Around the 8.5 mm stem of a cold-water valve, two of these lie one on the other in a bored box 10.8 mm across and 3.7 mm deep, on a flat ledge with an 8.8 mm hole for the stem. A hollow gland with an 8.7 mm bore and a flat nose 10.7 mm across presses on them from above, and has to enter the box to guide and confine them. They seal up to 69 bar while the stem turns by 90°, must drop in by hand, and can be squeezed further if the stem ever weeps; the yearly need is 100,000.

The ring has to slip in loose and then seal on both sides, so it relies on being spread by the gland. PTFE does this at low friction on the turning stem. It is turned and parted from sintered tube, as it cannot be injection moulded.

The bore is 8.54 mm and the outside 10.76, which leaves 0.02 mm a side on stem and box. So small a gap closes after very little squeeze: two rings hold 94 mm³ and the box has 34.9 mm² of section, so they fill it at a height of 2.7 mm, down from 2.8.

At 1.4 mm each, the pair leaves the gland's nose 1 mm inside the 3.7 mm box. The PTFE is then shut in but for narrow gaps: 0.15 mm a side between stem and ledge, 0.1 mm between stem and gland, and 0.05 mm round the nose. It can creep into these only slowly, and tightening the gland makes up for what is lost. A plain rectangular section means either face can go down.

The model, in FreeCAD:

```python
"""Packing ring."""

import FreeCAD as App
import Part
from FreeCAD import Vector

BOX_D = 10.8
STEM_D = 8.5
PACKING_T = 1.4
PACKING_PLAY = 0.04
bore = STEM_D + PACKING_PLAY
outside = BOX_D - PACKING_PLAY
thickness = PACKING_T

ring = Part.makeCylinder(outside / 2, thickness)
result = ring.cut(Part.makeCylinder(bore / 2, thickness + 2, Vector(0, 0, -1)))

Part.show(result)
```
